Two 76 x 21 mm cell holders, a motion sensor and a battery protection board need a carrier under a balancing robot's upright plate. In mm from the floor under the axle's middle: the plate's foot is 19 up and 5 to 13 in front, with screw holes 13 out and 9 in front, and one 33.5 up in the middle, where its back is 8 in front for 9 to each side, between the screws' bosses; the holders centre 23.6 in front and behind, with M2 holes 18 out; the sensor sits 37.6 up, holes 5.5 left, 4.8 in front and 10.2 behind; the 30 x 7.6 x 1 protection board goes in from below, 6.5 behind, under a cover screwed 18.5 out, and its 2.5 thermistor touches the rear cell 7 right, 31.4 up. Motors start 17.4 out and 21.8 up and end 11.2 behind, their noses 25.5 out; thumbs press each cell with 30 N, 10 must stay free below, and we build 60 a year.

Everything hangs on one floor, 49 mm wide, which passes the motors' noses with 1 mm a side. It is 3 mm thick: 30 N on the front cell, 14.6 mm from the foot screws, gives 30 × 14.6 / 63.3 mm³ = 6.9 MPa between their holes, which PETG bears easily. It prints on its underside, with lips and posts upright and no tool to pay for.

Lips that stand 7 mm above the floor keep the holders in line, and hexagonal seats below stop their M2 nuts turning. A pedestal rises to the sensor's height and takes the screw through the plate, so the rear cell's load doesn't hang on the two foot screws alone.

The protection board lies in a pocket 2.6 mm deep. The floor rises over it as a hump, 5.4 mm high in all, which stays 0.4 mm under the motors. Grooves lead the cell wires in, and a lug beside the pedestal holds the thermistor against the rear cell.

The part in CadQuery (millimetres):

```python
"""Tray. Carries a cell holder on each side of the plate, the sensor between the motors and the protection module in its underside.
X to the right, Y to the rear from the axle's middle; Z = 0 is the tray's underside, 16 above the ground."""

import math

import cadquery as cq

LOW = (True, True, False)
SIDES = (-1, 1)
PLAY, LEAD_IN = 0.2, 0.4  # a side, round what goes into a printed pocket
SMALL_PILOT, SMALL_CLEAR, SMALL_DEEP = 1.75, 2.4, 5.5  # for tapping screws ST2.2
LARGE_PILOT = 2.3
LARGE_CLEAR = 3.4
CASE_T = 22.4
FACE_Y = -13
PLATE_FOOT = 19
CORNER_R = 3
EDGE_BREAK = 0.6
PLATE_T = 8
WEB_T = 5
FOOT_SCREW_X = 13
FOOT_BOSS_W = 8
BRACE_Z = 33.5
BRACE_L = 12
BRACE_SUNK = 1.4
BOSS_D = 6
HOLDER_W = 21
HOLDER_HOLES = 36
NUT_FLATS = 4
HOLDER_Y = -FACE_Y + HOLDER_W / 2 + PLAY / 2
TRAY_W, TRAY_T, TRAY_LIP_T, TRAY_LIP_H, TRAY_LIP_CORNER = 49, 3, 2, 10, 5
TRAY_Z = PLATE_FOOT - TRAY_T
TRAY_HALF = HOLDER_Y + HOLDER_W / 2 + PLAY / 2 + TRAY_LIP_T
TRAY_WALL_H, KEY_H, NUT_SUNK, PEDESTAL_W = 13, 7, 2, 10
CELL_WIRE = 1.2
GUARD_L, GUARD_W, GUARD_T, GUARD_Y, GUARD_DEEP = 30, 7.6, 1, 6.5, 2.6  # protection module
GUARD_ROWS = 5.6
GUARD_PROBES = (6.3, 7.8)
HUMP_L, HUMP_H, RISER_L, RISER_W, RISER_STEP = 45, 5.4, 9.8, 2.2, 0.6
COVER_SCREW_X = 18.5
BEAD_D = 2.5
BEAD_L = 5
BEAD_UP = 31.4
LUG_WALL = 1.4
BEAD_X = sum(GUARD_PROBES) / 2
SENSOR_Y = 2.7
SENSOR_Z = 37.6
SENSOR_HOLES = [(-5.5, -7.5), (-5.5, 7.5)]


def row(count, pitch):
    """Even places about zero."""
    return [(k - (count - 1) / 2) * pitch for k in range(count)]


posts = [(x, SENSOR_Y + y) for x, y in SENSOR_HOLES]
holder_screws = [(x, s * HOLDER_Y) for s in SIDES for x in row(2, HOLDER_HOLES)]
web_y, wall_from, post_h = FACE_Y + WEB_T, CASE_T / 2 + PLAY, SENSOR_Z - TRAY_Z
backward = (True, False, False)

lip = (
    cq.Workplane(origin=(0, -TRAY_HALF, 0))
    .box(TRAY_W, TRAY_LIP_T, TRAY_LIP_H, centered=backward)
    .edges("|Y and >Z")
    .chamfer(TRAY_LIP_CORNER)
    .edges("|Y and (not <Z)")
    .fillet(CORNER_R)
)
tray = (
    cq.Workplane()
    .box(TRAY_W, 2 * TRAY_HALF, TRAY_T, centered=LOW)
    .union(lip)
    .union(lip.mirror("XZ"))
    .faces("<Y or >Y")
    .edges()
    .chamfer(EDGE_BREAK)
)

# A wall behind the motors and a key between the plate's bosses
wall = (
    cq.Workplane(origin=(0, wall_from, 0))
    .box(TRAY_W, -FACE_Y - wall_from, TRAY_WALL_H, centered=backward)
    .edges(">Z and <Y")
    .chamfer(EDGE_BREAK)
)
key = (
    cq.Workplane(origin=(0, web_y, 0))
    .box(2 * FOOT_SCREW_X - FOOT_BOSS_W - 2 * PLAY, PLATE_T - WEB_T, KEY_H, centered=backward)
    .faces(">Z")
    .edges()
    .chamfer(EDGE_BREAK)
)
tray = tray.union(wall).union(key)

# The sensor's pedestal is screwed to the plate, and braces the wall and the rear cell
pedestal = (
    cq.Workplane(origin=(0, web_y, 0))
    .box(PEDESTAL_W, -FACE_Y - web_y, post_h, centered=backward)
    .edges(">Z and <Y")
    .chamfer(EDGE_BREAK)
)
tray = (
    tray.union(pedestal)
    .union(cq.Workplane().pushPoints(posts).circle(BOSS_D / 2 - PLAY).extrude(post_h))
    .copyWorkplane(cq.Workplane("XY", origin=(0, 0, post_h)))
    .pushPoints(posts)
    .cskHole(SMALL_PILOT, SMALL_CLEAR, 90, SMALL_DEEP)
    .copyWorkplane(cq.Workplane("XZ", origin=(0, web_y, 0)))
    .pushPoints([(0, BRACE_Z - TRAY_Z)])
    .cskHole(LARGE_PILOT, LARGE_CLEAR, 90, BRACE_L + BRACE_SUNK - WEB_T + 1)
)

# A hump over the protection module's pocket, grooves that grip the cell leads, and a lug for the thermistor
hump = cq.Workplane(origin=(0, 2 * GUARD_Y - wall_from - 1, 0)).box(
    HUMP_L, 2 * (wall_from - GUARD_Y) + 1, HUMP_H, centered=backward
)
lug = cq.Workplane(origin=(PEDESTAL_W / 2, -FACE_Y - BEAD_L / 2, 0)).box(
    BEAD_X + BEAD_D / 2 + LUG_WALL - PEDESTAL_W / 2,
    BEAD_L / 2,
    BEAD_UP + BEAD_D / 2 + LUG_WALL - TRAY_Z,
    centered=False,
)
tray = (
    tray.union(hump)
    .union(lug)
    .copyWorkplane(cq.Workplane("XZ", origin=(0, -FACE_Y - BEAD_L / 2, 0)))
    .pushPoints([(BEAD_X, BEAD_UP - TRAY_Z)])
    .cskHole(BEAD_D + PLAY, BEAD_D + 2 * LEAD_IN, 90, BEAD_L / 2)
)
riser_x = GUARD_L / 2 + PLAY - RISER_L / 2
tray = (
    tray.copyWorkplane(cq.Workplane("XY"))
    .moveTo(0, GUARD_Y)
    .rect(GUARD_L + 2 * PLAY, GUARD_W + 2 * PLAY)
    .cutBlind(GUARD_DEEP)
    .moveTo(0, GUARD_Y)
    .rect(GUARD_L + 2 * (PLAY + LEAD_IN), GUARD_W + 2 * (PLAY + LEAD_IN))
    .cutBlind(2 * LEAD_IN, taper=45)
    .pushPoints([(0, GUARD_Y + y) for y in row(2, GUARD_ROWS)])
    .rect(TRAY_W, CELL_WIRE)
    .cutBlind(GUARD_DEEP - GUARD_T)
    # the slot for its rising leads; a step lets the roof beside it print as two bridges
    .moveTo(riser_x, GUARD_Y)
    .rect(RISER_L, RISER_W)
    .cutBlind(HUMP_H)
    .moveTo(riser_x, GUARD_Y)
    .rect(RISER_L, GUARD_W + 2 * PLAY)
    .cutBlind(GUARD_DEEP + RISER_STEP)
    .copyWorkplane(cq.Workplane(cq.Plane((0, GUARD_Y, 0), (1, 0, 0), (0, 0, -1))))
    .pushPoints([(s * COVER_SCREW_X, 0) for s in SIDES])
    .cskHole(SMALL_PILOT, SMALL_CLEAR, 90, HUMP_H)
)

# Screw holes
flats_to_corners = 1 / math.cos(math.pi / 6)
tray = (
    tray.copyWorkplane(cq.Workplane("XY"))
    .pushPoints([(s * FOOT_SCREW_X, FACE_Y + PLATE_T / 2) for s in SIDES])
    .circle(LARGE_CLEAR / 2)
    .cutBlind(TRAY_T)
    .pushPoints(holder_screws)
    .circle(SMALL_CLEAR / 2)
    .cutBlind(TRAY_T)
    # seats for ISO 4032 M2 nuts, size for size so that their small corners can't turn
    .pushPoints(holder_screws)
    .polygon(6, NUT_FLATS * flats_to_corners)
    .cutBlind(NUT_SUNK)
    .pushPoints(holder_screws)
    .polygon(6, (NUT_FLATS + 2 * (LEAD_IN - 0.1)) * flats_to_corners)
    .cutBlind(LEAD_IN, taper=45)
)

result = tray
```
